The middle of a carousel that carries inverted drug vials needs a cover that sheds drips and wipes clean. All sizes are from the carousel's axis. The cover stands on a flat 316 ring with a 250 mm bore. Screw heads 7.6 mm across sit on that ring on a 146 mm radius. Vials up to 52 mm across stand on a 160 mm radius, their bodies starting 10 mm above the ring. An upright grip with a stem just under 25 mm passes through the cover at 92 mm radius. It turns at up to 60°/s, meets chlorine cleaners and ozone, and 20 are made a year.

A round, shallow shell at 20 a year suits spinning: it needs only a simple former, and leaves no seam to clean. I use 1.5 mm 316, which can be welded to the ring.

The rim is 278 mm across. It overlaps the ring's bore by 14 mm all round and stays 3 mm inside the screw heads, which leaves room for the weld. The shell rises about 63 mm on a 136 mm arc, steep at the rim, so drips run outward. Ten millimetres up it has drawn in to 132.5 mm radius, while a 52 mm vial reaches in to 134 mm, which leaves only 1.5 mm between them.

The crown has a flat 50 mm across, where the blank is clamped to the former. The 25 mm hole for the grip is drilled in a jig afterwards, parallel to the axis, and the shell is mirror-polished.

CAD program (build123d, mm):

```python
"""Dome. Crown at z = 0, opening toward +z."""

import math
from build123d import *

SKIN = 1.5
DOME_D = 278
DOME_H = 62
KNOB_R = 92
KNOB_TURN = 142
KNOB_HOLE = 25
CUT = Mode.SUBTRACT
HOME = Location()


def ring(r, n, start=0):
    return [(r * math.cos(math.radians(start + k * 360 / n)), r * math.sin(math.radians(start + k * 360 / n))) for k in range(n)]


def boss(d, z0, z1, seats=(HOME,), mode=Mode.ADD):
    with Locations(*[s * Pos(0, 0, (z0 + z1) / 2) for s in seats]):
        Cylinder(d / 2, abs(z1 - z0), mode=mode)


DOME_FLAT = 25  # radius of the crown's flat, where the blank is clamped
DOME_R = ((DOME_D / 2 - DOME_FLAT) ** 2 + DOME_H ** 2) / (2 * DOME_H)
KNOB_AT = ring(KNOB_R, 1, KNOB_TURN)[0]

end = math.degrees(math.asin((DOME_D / 2 - DOME_FLAT) / DOME_R))
with BuildPart() as dome:
    with BuildSketch(Plane.XZ):
        with BuildLine():
            outer, inner = (CenterArc((DOME_FLAT, DOME_R), r, -90, end) for r in (DOME_R, DOME_R - SKIN))
            Polyline(outer @ 0, (0, 0), (0, SKIN), inner @ 0)
            Line(outer @ 1, inner @ 1)
        make_face()
    revolve()
    boss(KNOB_HOLE, 0, DOME_H, [Pos(KNOB_AT[0], -KNOB_AT[1])], CUT)

result = dome.part
```
